Design the foot of a 78 kg robot arm. Datum: table face z = 0, arm axis vertical, y to the back.

- Table: M10 threads on Ø228 at 45°, 135°, 225° and 315°; 8 mm pins on Ø228 at 0° and 180°.
- Top, z = 221: the first joint's rim, Ø202, with a Ø164 pilot 3 mm deep, sixteen M6 on Ø179 from 11.25° and a 4 mm dowel at 0°. Its wiring hangs inside Ø145.
- Below: a round cover, Ø193 x 3, with eight M4 on Ø182 from 22.5° and a 168 x 1.5 O-ring. Its 2.2 mm screw heads must clear the table. Wiring is done through this opening.
- Back, y = 122: a 40 mm square socket plate at x = -17, z = 48, with a Ø25 window and four M4 on Ø42; a hose clip's M6 at x = 28, z = 60.

Loads: 1450 N m tilting, 1090 N m turning. IP54. 400 a year.

A hollow column with flanges, pockets and a pad suits sand casting at 400 a year: A356, cast upright on a core and milled at both ends. The column tapers from 206.5 to 202 mm for draft. With 7 mm walls, 1450 N m give about 7 MPa, so stress does not set the wall.

The foot widens to 248 mm to take the bolt circle. Each M10 sits in a pocket open to the outside, on 20 mm of metal. Leaning over one bolt, the arm pulls 1450 × 0.236 / (0.236² + 2 × 0.122²) = 4,000 N on the bolt opposite.

The top flange is 18 mm thick for the blind M6 threads, and its 160 mm bore clears the wiring. Underneath, a 194 mm recess, 5.5 mm deep, takes the cover and its screw heads, 5.2 mm together. The O-ring groove is cut in the recess floor. The eight M4 threads run through into the hollow outside this ring, so their screws go in with thread locker, which seals them for IP54. The back pad is milled flat for plate and clip.

The part in FreeCAD (millimetres):

```python
"""Base."""

import math

import FreeCAD as App
import Part
from FreeCAD import Vector


def sin(angle):
    return math.sin(math.radians(angle))


def cos(angle):
    return math.cos(math.radians(angle))


def polar(radius, angle):
    return radius * cos(angle), radius * sin(angle)


SHOULDER_HEIGHT = 344
LEAD = 0.6  # lead-in of pilots and seats
PITCH = {2: 0.4, 2.5: 0.45, 3: 0.5, 4: 0.7, 5: 0.8, 6: 1, 8: 1.25, 10: 1.5}
CLEAR = {2.5: 2.9, 3: 3.4, 4: 4.5, 5: 5.5, 6: 6.6, 8: 9, 10: 11}
DOWEL_PRESS = 0.02
LENGTHS = (5, 6, 8, 10, 12, 16, 20, 25, 30, 35, 40, 45, 50, 55, 60, 65)
DRILL_POINT = 140
FACE_RING = (1.5, 2, 1.15)  # O-ring under each sensor's rim and the base's two lids: cord, width and depth of its groove


class Bolts:
    """A bolt circle."""

    def __init__(self, count, d, circle, start=0):
        self.d = d
        self.angles = [start + k * 360 / count for k in range(count)]
        self.spots = [polar(circle / 2, a) for a in self.angles]


RIM = 5  # the sensor's rim is the silver ring at each joint
PILOT = 3

# the joint module that the base carries
S45_RING = 202
S45_CASE = 168
S45_PILOT = S45_CASE - 4
S45_RIM_BOLTS = Bolts(16, 6, 179, 11.25)
S45_DOWEL = (4, 10)
S45_RIM_DOWEL = Bolts(1, S45_DOWEL[0], 179)

SHOULDER_AXIS = 123  # z of the neck's axis
SHOULDER_FLANGE = 2 * S45_RIM_BOLTS.d + 6
BASE_HEIGHT = SHOULDER_HEIGHT - SHOULDER_AXIS
BASE_FOOT = (248, 24)
BASE_WAIST = (206.5, 98)  # a degree of draft on the column
BASE_WALL = 7
BASE_FLOOR = 14
BASE_BOLTS = Bolts(4, 10, 228, 45)
BASE_PINS = Bolts(2, 8, 228)
BASE_BLENDS = (60, 30)  # radii at the waist and over the foot
BASE_EDGE = 2.5  # chamfer under the foot
BASE_OPENING = 160
BASE_RECESS = (194, 5.5)  # keeps the cover and its screws off the table
BASE_COVER_BOLTS = Bolts(8, 4, 182, 22.5)
BASE_RING = 168  # bore of the O-ring under the cover
POCKET = (60, 134.5, 20)  # diameter, distance of its middle, height of its floor
SOCKET_PAD = (122, 48, 84)  # at the back: distance of its face, height of the socket, width
SOCKET_PAD_TOP = 70
SOCKET_WALL = 12
SOCKET_SIDE = 17
SOCKET_PLATE = (40, 6, 4)  # comes off with the socket and its plugs: side, thickness, corner radius
SOCKET_BOLTS = Bolts(4, 4, 42, 45)
SOCKET_WINDOW = 25
CLIP_SCREW = (28, -12)  # of the hose's clip, on the socket's pad


def top(z):
    return App.Placement(Vector(0, 0, z), App.Rotation())


def under(z):
    return App.Placement(Vector(0, 0, z), App.Rotation(Vector(1, 0, 0), 180))


def screw_length(d, grip, hold=1.5):
    return next(n for n in LENGTHS if n >= grip + hold * d)


def tap_depth(d, grip, hold=1.5):
    return math.ceil(2 * (screw_length(d, grip, hold) - grip + 1.5 * PITCH[d])) / 2


def chamfered(corners):
    """(diameter, z) or (diameter, z, chamfer) round a half section, as points in the XZ plane."""
    points = []
    for before, here, after in zip([corners[-1], *corners], corners, [*corners[1:], corners[0]]):
        p = Vector(here[0] / 2, 0, here[1])
        if len(here) == 2:
            points.append(p)
        else:
            points += [p + (Vector(q[0] / 2, 0, q[1]) - p).normalize() * here[2] for q in (before, after)]
    return points


def turned(corners, z=0):
    points = chamfered(corners)
    face = Part.Face(Part.makePolygon(points + [points[0]]))
    body = face.revolve(Vector(0, 0, 0), Vector(0, 0, 1), 360)
    return body.translated(Vector(0, 0, z))


def ring(bore, outside, z0, z1):
    return [(bore, z0), (outside, z0), (outside, z1), (bore, z1)]


def ring_groove(bore):
    """For an O-ring in a face that looks down."""
    cord, width, depth = FACE_RING
    return ring(bore + cord - width, bore + cord + width, 0, depth)


def holes(face, spots, d, depth, kind="drill", through=False):
    """What the drills, taps and reamers take away, against the z of a face."""
    if through:
        floor = [(d, -depth - 0.5), (0, -depth - 0.5)]
    else:
        # diameter and depth of the drilling
        if kind == "tap":
            pilot, deep = round((d - PITCH[d]) * 20) / 20, depth + 1.7 * PITCH[d]
        else:
            pilot, deep = d - 0.2, depth + 0.7
        floor = [(d, -depth), (pilot, -depth), (pilot, -deep),
                 (0, -deep - pilot / 2 * cos(DRILL_POINT / 2) / sin(DRILL_POINT / 2))]
    tool = turned([(0, 0.5), (d, 0.5)] + floor)
    return [tool.transformed((face * App.Placement(Vector(x, y, 0), App.Rotation())).toMatrix()) for x, y in spots]


def neck_holes(face):
    """Where a sensor's rim is screwed and pinned to a link."""
    return [*holes(face, S45_RIM_BOLTS.spots, S45_RIM_BOLTS.d, tap_depth(S45_RIM_BOLTS.d, RIM), "tap"),
            *holes(face, S45_RIM_DOWEL.spots, S45_DOWEL[0] - DOWEL_PRESS, S45_DOWEL[1] - RIM + 1, "ream")]


def neck_recess():
    return [(0, 1), (S45_PILOT + 2 * LEAD, 1), (S45_PILOT + 2 * LEAD, 0), (S45_PILOT, -LEAD),
            (S45_PILOT, -PILOT - 0.5), (0, -PILOT - 0.5)]


SOCKET_FACE = App.Placement(Vector(0, SOCKET_PAD[0], SOCKET_PAD[1]), App.Rotation(Vector(1, 0, 0), -90))
PLATE_FACE = SOCKET_FACE * App.Placement(Vector(-SOCKET_SIDE, 0, 0), App.Rotation())


def in_front_of(y):
    """All the space on the low side of y."""
    return Part.makeBox(400, 200 + y, 400, Vector(-200, -200, -50))


def bolt_pockets(grow=0, floor=POCKET[2], height=BASE_WAIST[1] + 40):
    d, distance, _ = POCKET
    radius = d / 2 + grow
    pocket = Part.makeCone(radius, radius + (height - floor) * sin(1), height - floor, Vector(distance, 0, floor))
    return [pocket.rotated(Vector(0, 0, 0), Vector(0, 0, 1), a) for a in BASE_BOLTS.angles]


def blend(before, corner, after, radius):
    """Arc that rounds a corner."""
    a = (before - corner).normalize()
    b = (after - corner).normalize()
    half = a.getAngle(b) / 2
    reach = radius / math.tan(half)
    middle = corner + (a + b).normalize() * (radius / math.sin(half) - radius)
    return Part.Arc(corner + a * reach, middle, corner + b * reach)


def rounded_rectangle(width, length, radius, y, z):
    arcs = []
    for k, (i, j) in enumerate([(1, 1), (-1, 1), (-1, -1), (1, -1)]):
        center = Vector(i * (width / 2 - radius), y + j * (length / 2 - radius), z)
        start = center + Vector(*polar(radius, 90 * k), 0)
        middle = center + Vector(*polar(radius, 90 * k + 45), 0)
        end = center + Vector(*polar(radius, 90 * k + 90), 0)
        arcs.append(Part.Arc(start, middle, end))
    edges = []
    for arc, following in zip(arcs, arcs[1:] + arcs[:1]):
        edges += [arc.toShape(), Part.makeLine(arc.EndPoint, following.StartPoint)]
    return Part.Wire(edges)


def base_skin():
    foot, foot_height = BASE_FOOT
    axis_low, edge, shoulder, waist, rim, axis_high = chamfered(
        [(0, 0), (foot, 0), (foot - 1, foot_height), BASE_WAIST, (S45_RING, BASE_HEIGHT), (0, BASE_HEIGHT)])
    waist_blend = blend(shoulder, waist, rim, BASE_BLENDS[0])
    foot_blend = blend(edge, shoulder, waist, BASE_BLENDS[1])
    outline = Part.makePolygon([waist_blend.EndPoint, rim, axis_high, axis_low, edge, foot_blend.StartPoint])
    section = Part.Wire(outline.Edges + [foot_blend.toShape(),
                                         Part.makeLine(foot_blend.EndPoint, waist_blend.StartPoint),
                                         waist_blend.toShape()])
    skin = Part.Face(section).revolve(Vector(0, 0, 0), Vector(0, 0, 1), 360)
    pad = Part.makeLoft([rounded_rectangle(SOCKET_PAD[2], 44.6, 6, SOCKET_PAD[0] - 19, 0),
                         rounded_rectangle(SOCKET_PAD[2] - 4, 42, 6, SOCKET_PAD[0] - 19, SOCKET_PAD_TOP)], True)
    return skin.fuse(pad).removeSplitter()


def base_room():
    foot, waist, neck = BASE_FOOT[0] - 2 * BASE_WALL - 2, BASE_WAIST[0] - 2 * BASE_WALL, S45_PILOT - 4
    flange = BASE_HEIGHT - SHOULDER_FLANGE
    room = turned([(0, BASE_FLOOR), (foot, BASE_FLOOR, 4), (foot, BASE_FOOT[1]), (waist, BASE_WAIST[1]),
                   (S45_RING - 2 * BASE_WALL, flange, 4), (neck, flange, 2),
                   (neck, BASE_HEIGHT + 1), (0, BASE_HEIGHT + 1)])
    room = room.cut(bolt_pockets(BASE_WALL + 1, 0, BASE_WAIST[1] - 8))
    room = room.fuse(Part.makeCylinder(BASE_OPENING / 2, BASE_FLOOR + 2, Vector(0, 0, -1)))
    return room.common(in_front_of(SOCKET_PAD[0] - SOCKET_WALL)).removeSplitter()


def base_holes():
    return [*neck_holes(top(BASE_HEIGHT)),
            *holes(under(0), BASE_BOLTS.spots, CLEAR[BASE_BOLTS.d], POCKET[2], through=True),
            *holes(under(0), BASE_PINS.spots, BASE_PINS.d, 9, "ream"),
            *holes(under(BASE_RECESS[1]), BASE_COVER_BOLTS.spots, BASE_COVER_BOLTS.d, BASE_FLOOR - BASE_RECESS[1], "tap", through=True)]


def base_pad_holes():
    return [*holes(PLATE_FACE, [(0, 0)], SOCKET_WINDOW, 22, through=True),
            *holes(PLATE_FACE, SOCKET_BOLTS.spots, SOCKET_BOLTS.d, tap_depth(SOCKET_BOLTS.d, SOCKET_PLATE[1]), "tap"),
            *holes(SOCKET_FACE, [CLIP_SCREW], 6, 12, "tap")]


def make_base():
    base = base_skin()
    base = base.cut(bolt_pockets())
    base = base.cut(base_room())
    base = base.cut(turned(neck_recess(), BASE_HEIGHT))
    base = base.cut(Part.makeCylinder(BASE_RECESS[0] / 2, BASE_RECESS[1] + 1, Vector(0, 0, -1)))
    base = base.cut(turned(ring_groove(BASE_RING), BASE_RECESS[1]))
    base = base.cut(turned([(BASE_FOOT[0] - 2 * BASE_EDGE, 0), (BASE_FOOT[0] + 20, 0), (BASE_FOOT[0] + 20, BASE_EDGE + 10)]))
    base = base.common(in_front_of(SOCKET_PAD[0]))
    base = base.cut(base_holes() + base_pad_holes())
    return base.removeSplitter()


result = make_base()
Part.show(result)
```
